- Joins a syringe's thumb ring to its plunger rod, and stops the plunger at the front of its travel.
- Datum: the grip's rear face, which the stem meets when the plunger is forward; distances run rearward.
- Grip: flat face 15 mm across with a 5.0 mm rod hole in the middle.
- Rod: 4.9 mm diameter up to a shoulder at 3 mm, then a stud M4 x 0.7, 5.8 mm long, with 1.1 mm of relief at its root.
- Thumb ring: 28 mm outside, 5 mm wide, rim crowned to a 4 mm radius, centred at 28 mm. Its hole faces square to the axis. It is fixed for good.
- Load: 100 N, push or pull.
- The user unscrews the stem from the rod at every cleaning, before steam at 134 °C.
- 600 needed each year.

The stem is permanent at one end and comes undone at the other: a weld for the ring, a thread for the rod. Low-carbon 304 suits the weld. It is turned to 7.5 mm diameter and 15 mm long.

A 5.0 mm socket, 3 mm deep, takes the rod at its full diameter, so side load from the thumb is not left to the stud alone. The rod's shoulder lands on the socket's floor and carries the push. The M4 thread runs to 10 mm, over a tapping hole 11.5 mm deep that gives the tap room.

At the rear a saddle 1 mm deep is milled to the ring's crown, which locates the ring for welding. It leaves 2.5 mm of solid metal beyond the hole. The front face meets the grip on a ring from 5.0 to 6.9 mm across, so a 100 N push presses at under 6 MPa.

CAD program (CadQuery, mm):

```python
"""Thumb stem."""

import cadquery as cq

EDGE = 0.3
GUIDE_D = 5
RING_D = 28
RING_CROWN_R = 4
STEM_D, STEM_L, STEM_SADDLE, STEM_CHAMFER = 7.5, 15, 1, 0.6
THUMB_OFFSET = STEM_L - STEM_SADDLE + RING_D / 2
STEM_SOCKET_L, STEM_THREAD_L, STEM_HOLE_L = 3, 10, 11.5  # the socket takes the rod at its full diameter
STUD_D = 4
STUD_PITCH = 0.7

stem = (
    cq.Workplane("XY")
    .circle(STEM_D / 2)
    .extrude(STEM_L)
    .faces("<Z")
    .chamfer(EDGE)
    .faces(">Z")
    .chamfer(STEM_CHAMFER)
    .faces("<Z")
    .workplane(origin=(0, 0, 0))
    .cboreHole(STUD_D, GUIDE_D, STEM_SOCKET_L, STEM_THREAD_L)
    .faces("<Z")
    .workplane(origin=(0, 0, 0))
    .hole(STUD_D - STUD_PITCH, STEM_HOLE_L)
)

# saddle for the thumb ring
ring = cq.Solid.makeTorus(
    RING_D / 2 - RING_CROWN_R,
    RING_CROWN_R,
    cq.Vector(0, 0, THUMB_OFFSET),
    cq.Vector(0, 1, 0),
)

result = stem.cut(cq.Workplane(obj=ring))
```
